- Closes the hatch at the back of a robot's elbow, through which a motor and its belt are serviced, and brings out an air line.
- Datum: a point on the hatch's milled seat; x across, y up the slope, z outward.
- Opening: x ±43, y from -73 to 71, round at the top, lower corners of radius 12. A 1 mm gasket lies on the seat.
- M4 threads at (±28, -79), (±48, -30), (±48, 26) and (0, 77).
- The motor behind reaches 2 mm out past the seat.
- A 10 mm air tube comes up inside to a bulkhead fitting in the upper half. The fitting's M16 x 1.5 thread is 8 long, and the tube needs room to bend.
- IP65. The cover rides on the moving arm, so mass counts.
- 600 a year.

The cover needs a flat sealing rim, a hollow behind it and a thick spot for a thread. A thin A356 sand casting gives all three with a cheap pattern; a pressing tool would be dear for 600 a year, and sheet has no depth for the thread.

The rim is 108 x 168 and 7 thick, and runs 11 to 12 mm past the opening. Its underside is milled flat for the gasket. The seven screw heads stand in counterbores that leave 5.2 mm beneath them.

Inside the rim a panel rises to 22 mm with a 4 mm roof. The hollow clears the motor and lets the air tube turn toward its fitting. The panel's sloping sides leave the sand easily and stiffen the cover between its screws.

At (0, 34) the roof thickens inward to a boss of 9 mm. It takes the whole 8 mm thread of the fitting, where the plain roof would give fewer than three turns. The fitting seals under its hexagon, where a roof left as cast would be too rough to rely on for IP65. So a spot face 24 mm across and 0.5 deep is cut round the thread. Its depth is set from the cast roof, not from the milled underside, so that it cleans up whatever the casting's height; the boss keeps 8.5 mm, still enough for the thread.

The part in FreeCAD (millimetres):

```python
"""Elbow cover. z = 0 is its milled underside, which lies 0.8 above the hatch's seat, on the squeezed gasket."""

import math

import FreeCAD as App
import Part
from FreeCAD import Vector

CLEAR = {3: 3.4, 4: 4.5, 5: 5.5, 6: 6.6, 8: 9, 10: 11, 12: 13.5, 16: 18}


def prism(half, low, high, z, height, draft, edge):
    """A lid outline raised from z, with draft and a rounded top edge."""
    inset = height * math.tan(math.radians(draft))
    bottom = lid_outline(half, low, high, z)
    top = lid_outline(half, low, high, z + height, inset)
    solid = Part.makeLoft([bottom, top], True, True)
    rim = [e for e in solid.Edges if e.BoundBox.ZMin > z + height - 0.01]
    return solid.makeFillet(edge, rim)


AIR_SIZE = 16
LID_HALF, LID_LOW, LID_HIGH, LID_HEIGHT, LID_WALL, LID_SEAT = 54, -85, 83, 22, 4, 5.2
LID_WINDOW = (43, -73, 71)
LID_POINTS = [(-28, -79), (28, -79), (-48, -30), (48, -30), (-48, 26), (48, 26), (0, 77)]
AIR_POINT, AIR_BOSS = (0, 34), 9  # the 10 mm air line's outlet


def lid_outline(half, low, high, z, inset=0):
    """The lid's rounded outline at height z, moved inwards by inset."""
    r_low, r_high = 12, half - 1
    x_low, y_low = half - r_low, low + r_low
    x_high, y_high = half - r_high, high - r_high
    left, right, front, back = inset - half, half - inset, low + inset, high - inset
    up = Vector(0, 0, 1)
    return Part.Wire([
        Part.makeLine(Vector(-x_low, front, z), Vector(x_low, front, z)),
        Part.makeCircle(r_low - inset, Vector(x_low, y_low, z), up, 270, 360),
        Part.makeLine(Vector(right, y_low, z), Vector(right, y_high, z)),
        Part.makeCircle(r_high - inset, Vector(x_high, y_high, z), up, 0, 90),
        Part.makeLine(Vector(x_high, back, z), Vector(-x_high, back, z)),
        Part.makeCircle(r_high - inset, Vector(-x_high, y_high, z), up, 90, 180),
        Part.makeLine(Vector(left, y_high, z), Vector(left, y_low, z)),
        Part.makeCircle(r_low - inset, Vector(-x_low, y_low, z), up, 180, 270),
    ])


def lid_blank():
    half, low, high = LID_WINDOW
    flange = prism(LID_HALF, LID_LOW, LID_HIGH, -2, 9, 3, 2)
    dome = prism(half + 4, low - 4, high + 4, 6, LID_HEIGHT - 6, 20, 5)
    return flange.fuse(dome).removeSplitter()


def lid_core():
    half, low, high = LID_WINDOW
    core = prism(half + 1.5, low - 1.5, high + 1.5, -2, LID_HEIGHT - LID_WALL + 2, 18, 3)
    boss = Part.makeCone(12, 13.5, AIR_BOSS, Vector(*AIR_POINT, LID_HEIGHT - AIR_BOSS))
    return core.cut(boss)


def screw_hole(x, y):
    """A clearance hole through the seat, with a counterbore above it."""
    hole = Part.makeCylinder(CLEAR[4] / 2, LID_SEAT + 1, Vector(x, y, -1))
    sink = Part.makeCylinder(8 / 2, 10, Vector(x, y, LID_SEAT))
    return hole.fuse(sink)


def air_hole():
    """The fine thread of an air fitting, through the boss."""
    face = LID_HEIGHT - 0.5
    thread = Part.makeCylinder(AIR_SIZE / 2, AIR_BOSS + 3, Vector(*AIR_POINT, face - AIR_BOSS - 3))
    sink = Part.makeCylinder(24 / 2, 2, Vector(*AIR_POINT, face))  # spot-faced 0.5 deep, for the fitting's seal
    return thread.fuse(sink)


part = lid_blank().cut(lid_core())
part = part.common(Part.makeBox(120, 180, 30, Vector(-60, -90, 0)))
for x, y in LID_POINTS:
    part = part.cut(screw_hole(x, y))
part = part.cut(air_hole())

result = part.removeSplitter()
Part.show(result)
```
